- Keeps an aluminium piston from touching the barrel of an air cylinder.
- Datum: piston axis and the middle of the band's groove.
- Groove: 47 mm floor diameter, 5.8 mm wide. A magnet ring, 46.5 mm across and 3 mm wide, lies sunk in the middle of the floor.
- Piston 49 mm across beside the groove; anodised barrel, 50 mm bore.
- Side load 355 N, sliding at up to 1 m/s.
- Greased at assembly; -10 to +70 °C.
- The piston is one piece, so the band must get over it.
- Needed: 20,000 a year.

The band must stand proud of the piston yet never jam in the bore. At 1.35 mm thick it measures 49.7 mm outside: 0.35 mm proud all round, with 0.15 mm of play to the barrel.

It is 5.6 mm wide, so 355 N gives 355 / (49.7 x 5.6) = 1.3 MPa, a modest load for greased acetal. The width also bridges the magnet and rests on the floor at both sides.

A split lets it spring over the piston. Acetal grows about 0.8 mm round this circumference from 20 to 70 °C, so the 1.5 mm gap stays open.

It is injection moulded and parted at mid-width. Draft of 0.6° falls away to both edges, which leaves a very slight crown on the running face.

CAD program (CadQuery, mm):

```python
"""Guide band. Split, so that it springs over the piston."""

from math import radians, tan
import cadquery as cq

BAND_T, BAND_W, BAND_GAP = 1.35, 5.6, 1.5
BAND_GROOVE_D = 47
MOULD_DRAFT = 0.6


def rise(length, angle):
    """What a face that leans by this angle gains over this length."""
    return length * tan(radians(angle))


def half_section(*points):
    """A closed outline of (radius, z), to be revolved about Z."""
    return cq.Workplane("XZ").polyline(points).close()


inside, outside, lean = BAND_GROOVE_D / 2, BAND_GROOVE_D / 2 + BAND_T, rise(BAND_W / 2, MOULD_DRAFT)
band = half_section(
    (inside, 0),
    (inside + lean, -BAND_W / 2),
    (outside - lean, -BAND_W / 2),
    (outside, 0),
    (outside - lean, BAND_W / 2),
    (inside + lean, BAND_W / 2),
).revolve(360, (0, 0), (0, 1))

# The gap is narrowest at mid-height and opens towards both rims
narrow = BAND_GAP / 2
wide = narrow + rise(BAND_W, MOULD_DRAFT)
gap = (
    cq.Workplane("YZ", origin=(inside, 0, 0))
    .polyline([
        (-wide, -BAND_W),
        (wide, -BAND_W),
        (narrow, 0),
        (wide, BAND_W),
        (-wide, BAND_W),
        (-narrow, 0),
    ])
    .close()
    .extrude(BAND_W / 2, both=True)
)

result = band.cut(gap)
```
